Grass and mud pack into the open front wheels of a robotic mower, so each wheel needs a cover that also gives it its look. With z measured outward from the rim's inner face, the rim's opening has a radius of 94.8 mm at z = 47 and 94.9 mm at its edge, z = 55. In the middle the rim offers a flat seat at z = 25 round an M8 stud. The wheel nut, 13 mm across flats on a 16 mm washer, is tightened through the cover, and a soft cap then plugs a 22 mm bore from outside. Stay inside z = 62. It sees sun, stones and knocks against edging; 40,000 a year.

The wheel nut is there anyway, so I let it hold the cover and save clips and screws. A central cup reaches down to the seat at z = 25. Its floor is 2.5 mm thick with an 8.6 mm hole, and its 22 mm bore takes the washer and a socket, then the cap.

I mould it in ASA, which keeps its colour in the sun. The skin is about 2.2 mm thick. Five spokes are formed by five closed pockets instead of openings, so grass can't get through, and the pocket walls stiffen the wide face. A ridge runs along each spoke and a low rib along each pocket floor. The outer edge turns inward as a short collar from z = 54.5 to 47, with 0.4 to 0.6 mm of gap to the rim. That centres the cover by eye but never jams when the two plastics shrink differently. Everything opens along the axle, so a plain two-part mould makes it.

The model, in build123d:

```python
"""Wheel cover."""

import math
from functools import cache
from build123d import *

def tan(degrees):
    return math.tan(math.radians(degrees))


def oblong(x0, x1, y0, y1, r=0):
    return [(x0, y0, r), (x1, y0, r), (x1, y1, r), (x0, y1, r)]


DRAFT = 1
ROOT_R = 1.2
RIM_R = 97.5
WHEEL_W = 55
SPOKES = 5
POCKET_TOP = [(-34, -74, 4), (-13, -89, 8), (29, -86, 2), (21, -17, 2), (-12, -22, 4)]
POCKET_FLOOR = [(-14, -71, 2), (-12, -77, 2), (16, -75, 2), (10, -31, 2), (-2, -31, 2)]
SPOKE_RIDGE = [(18.5, -21, 51.2), (29.5, -82, 55.9)]  # ends of its crest
HUB_Z = 6
HUB_L = 16
COVER_SEAT = HUB_Z + HUB_L + 3
CAP_SEAT = 22
CAP_Z = 56.5


def outline(corners, inset=0, z=0):
    """A closed wire through corners (x, y, radius), moved inward by inset."""
    spots = [Vector(c[0], c[1], z) for c in corners]
    hand = math.copysign(1, sum(a.cross(b).Z for a, b in zip(spots, spots[1:] + spots[:1])))
    bends = []
    for k, spot in enumerate(spots):
        come, go = (spot - spots[k - 1]).normalized(), (spots[(k + 1) % len(spots)] - spot).normalized()
        spot += Vector(0, 0, hand).cross(come + go) * (inset / (1 + come.dot(go)))
        if radius := corners[k][2] if len(corners[k]) > 2 else 0:
            radius = max(radius - inset * math.copysign(1, come.cross(go).Z * hand), 0.3)
            half = math.acos(come.dot(go)) / 2
            leg = radius * math.tan(half)
            bends.append((spot - come * leg, spot + (go - come).normalized() * radius * (1 / math.cos(half) - 1), spot + go * leg))
        else:
            bends.append((spot,))
    edges = []
    for bend, following in zip(bends, bends[1:] + bends[:1]):
        edges += [Edge.make_three_point_arc(*bend)] if len(bend) > 1 else []
        edges.append(Edge.make_line(bend[-1], following[0]))
    return Wire(edges)


def profile(corners, inset=0):
    return Face(outline(corners, inset))


def stack(corners, levels, wall=0, on=Plane.XY):
    """A ruled loft of one outline through levels (height, inset); with wall, the body that lies so far inside its flanks."""
    if wall:
        line = [Vector(z, inset) for z, inset in levels]
        ways = [(b - a).normalized() * math.copysign(1, b.X - a.X) for a, b in zip(line, line[1:])]
        shifts = [Vector(0, 0, 1).cross(a + b) / (1 + a.dot(b)) for a, b in zip(ways, ways[1:])]
        shifts = [Vector(0, 1 / ways[0].X), *shifts, Vector(0, 1 / ways[-1].X)]
        levels = [tuple(spot + shift * wall)[:2] for spot, shift in zip(line, shifts)]
    return Solid.make_loft([on * outline(corners, inset, z) for z, inset in levels], ruled=True)


def prism(corners, z0, z1, draft=DRAFT, inset=0, on=Plane.XY):
    """An outline drawn from z0 to z1, narrowing by draft."""
    if not draft:
        return on * Solid.extrude(Face(outline(corners, inset, z0)), (0, 0, z1 - z0))
    return stack(corners, [(z0, inset), (z1, inset + abs(z1 - z0) * tan(draft))], on=on)


def peg(at, d, z0, z1, draft=DRAFT, on=Plane.XY):
    """A round boss or hole of d at z0, narrowing by draft toward z1."""
    foot, high = Plane((at[0], at[1], z0), x_dir=(1, 0, 0), z_dir=(0, 0, z1 - z0)), abs(z1 - z0)
    return on * (Solid.make_cone(d / 2, d / 2 - high * tan(draft), high, foot) if draft else Solid.make_cylinder(d / 2, high, foot))


def rib(a, b, thick, z0, z1, draft=0.6, on=Plane.XY):
    """A rib from a to b, thick at its root z0."""
    a, b = Vector(*a[:2]), Vector(*b[:2])
    side = Vector(0, 0, thick / 2).cross((b - a).normalized())
    return prism([tuple(p)[:2] for p in (a - side, b - side, b + side, a + side)], z0, z1, draft, on=on)


def slab(x0, x1, y0, y1, z0, z1):
    return Solid.make_box(abs(x1 - x0), abs(y1 - y0), abs(z1 - z0), Plane((min(x0, x1), min(y0, y1), min(z0, z1))))


def under(z):
    return slab(-400, 700, -400, 400, z - 400, z)


def turned(points, at=(0, 0), inset=0):
    """A profile (r, z, corner radius) revolved about an upright axis; what lies beyond the axis is dropped."""
    section = profile(points, inset)
    if min(p[0] for p in points) < 0:
        section = section.cut(profile(oblong(-500, 0, -500, 500))).face()
    return Pos(*at) * Solid.revolve(Plane.XZ * section, 360, Axis.Z)


def corners_of(shape, inside, where):
    """The sharp inside, or outside, corners of a solid; where picks them by their middles."""
    normals = {}
    for face in shape.faces():
        for edge in face.edges():
            normal = face.normal_at(edge @ 0.5)
            normals.setdefault(edge, [normal, normal])[1] = normal
    return [edge for edge, (a, b) in normals.items() if where(edge @ 0.5) and a.get_angle(b) > 30 and (a.cross(b).dot(edge % 0.5) < 0) == inside]


@cache
def cover_body(wall=0):
    pocket = Solid.make_loft([outline(POCKET_FLOOR, -wall * 0.6, 43.5 - wall), outline(POCKET_TOP, -wall * 0.8, 57 - wall)], ruled=True)
    with BuildPart() as body:
        add(turned([(-10, 30), (RIM_R - 2.9, 30), (RIM_R - 3.2, WHEEL_W - 0.5, wall and wall + 2), (89, WHEEL_W + 0.2), (26, 50), (16, CAP_Z, 2), (-10, CAP_Z)], inset=wall))
        add([Rot(0, 0, 360 / SPOKES * k) * pocket for k in range(SPOKES)], mode=Mode.SUBTRACT)
    return body.part


@cache
def make_wheel_cover():
    with BuildPart() as cover:
        add(cover_body())
        add([cover_body(2.2), under(36), turned(oblong(90, 100, 20, 47))], mode=Mode.SUBTRACT)
        add([Rot(0, 0, 360 / SPOKES * k) * rib((3.5, -31), (3.5, -76), 2.4, 43, 46, 10) for k in range(SPOKES)])
        run = Vector(SPOKE_RIDGE[1]) - Vector(SPOKE_RIDGE[0])
        ridge = rib((0, 0), (run.length, 0), 2.6, -2, 0, 8, Plane(SPOKE_RIDGE[0], x_dir=run, z_dir=run.cross(Vector(0, 0, 1).cross(run))))
        add([Rot(0, 0, 360 / SPOKES * k) * ridge for k in range(SPOKES)])
        add(peg((0, 0), CAP_SEAT + 4.8, 55, COVER_SEAT))
        fillet(corners_of(cover.part, True, lambda at: math.hypot(at.X, at.Y) < 15), ROOT_R)
        add([peg((0, 0), CAP_SEAT, 48, 60, 0), peg((0, 0), CAP_SEAT, 48, COVER_SEAT + 2.5), peg((0, 0), 8.6, 0, 40, 0)], mode=Mode.SUBTRACT)
    return cover.part


result = make_wheel_cover()
```
